On top of a small robot's head sit a slide switch and a socket, side by side, with flat tops at one height. They need a cover that keeps children's fingers off the soldered tags in front and finishes the crab's head. Measured from the switch's rear face, the switch body reaches 5.5 mm forward and its tags 8.5 mm. The socket's body runs from 2 mm behind to 4 mm in front, its tags to 7 mm. Both bodies stand 4.5 mm high on a flat seat, which reaches 11.3 mm forward, and their tags leave at mid-height. Together they span 18.3 mm across, on a head 20 mm wide. The switch's knob sticks out 3 mm to the rear, where the cell's plug also goes in, and both must stay easy to reach. Indoor use, 400 a year.

Fingers come from behind and the tags point forward, so the cover is short at the back and long at the front. It ends 0.5 mm behind the switch's rear face. That leaves 2.5 mm of the knob in the open, and the socket's mouth stands 1.5 mm clear. Forward it reaches 10.5 mm, 2 mm past the longest tags.

The front 3 mm droops by 20 degrees like the brim of a cap. The cover hides the tags from above. From ahead they stay in view, since the lip comes down 1.1 mm and the tags begin 2 mm below the tops. But the slot left between lip and seat is 3.4 mm high, and the open sides are 4.5 mm, both too low for a small child's finger of 5.6 mm. A soft bend of 4 mm inside radius leaves the sheet flat over both bodies, and their tops are the gluing faces. No screws or clips are needed.

It is 1 mm PVC sheet, 20 mm wide to match the head, with the corners rounded to 0.8 mm for small hands. A steel-rule die cuts it and the brim is bent down hot.

The part in CadQuery (millimetres):

```python
"""Cap. x = 0 is the middle of the head; y runs to the back, with the switch's rear face at y = 15.5; z = 0 is the tops of switch and socket."""

import math
import cadquery as cq

SHEET = 1
HEAD_W = 20
CAP_FRONT, CAP_KNEE, CAP_BACK, CAP_DROOP, CAP_R, CAP_CORNER = 5, 8, 16, 20, 4, 0.8
HALF = SHEET / 2

droop = math.radians(CAP_DROOP)
front_z = HALF - (CAP_KNEE - CAP_FRONT) * math.tan(droop)
dy, dz = HALF * math.sin(droop), HALF * math.cos(droop)  # square across the drooping end
miter = HALF * math.tan(droop / 2)

# The edge of the bent strip, in the YZ plane.
profile = [
    (CAP_BACK, 0),
    (CAP_BACK, SHEET),
    (CAP_KNEE - miter, SHEET),
    (CAP_FRONT - dy, front_z + dz),
    (CAP_FRONT + dy, front_z - dz),
    (CAP_KNEE + miter, 0),
]

result = (
    cq.Workplane("YZ")
    .polyline(profile)
    .close()
    .extrude(HEAD_W / 2, both=True)
    .edges(cq.selectors.NearestToPointSelector((0, CAP_KNEE - miter, SHEET)))
    .fillet(CAP_R + SHEET)
    .edges(cq.selectors.NearestToPointSelector((0, CAP_KNEE + miter, 0)))
    .fillet(CAP_R)
    .faces("<Y or >Y")
    .edges("#X")
    .fillet(CAP_CORNER)
)
```
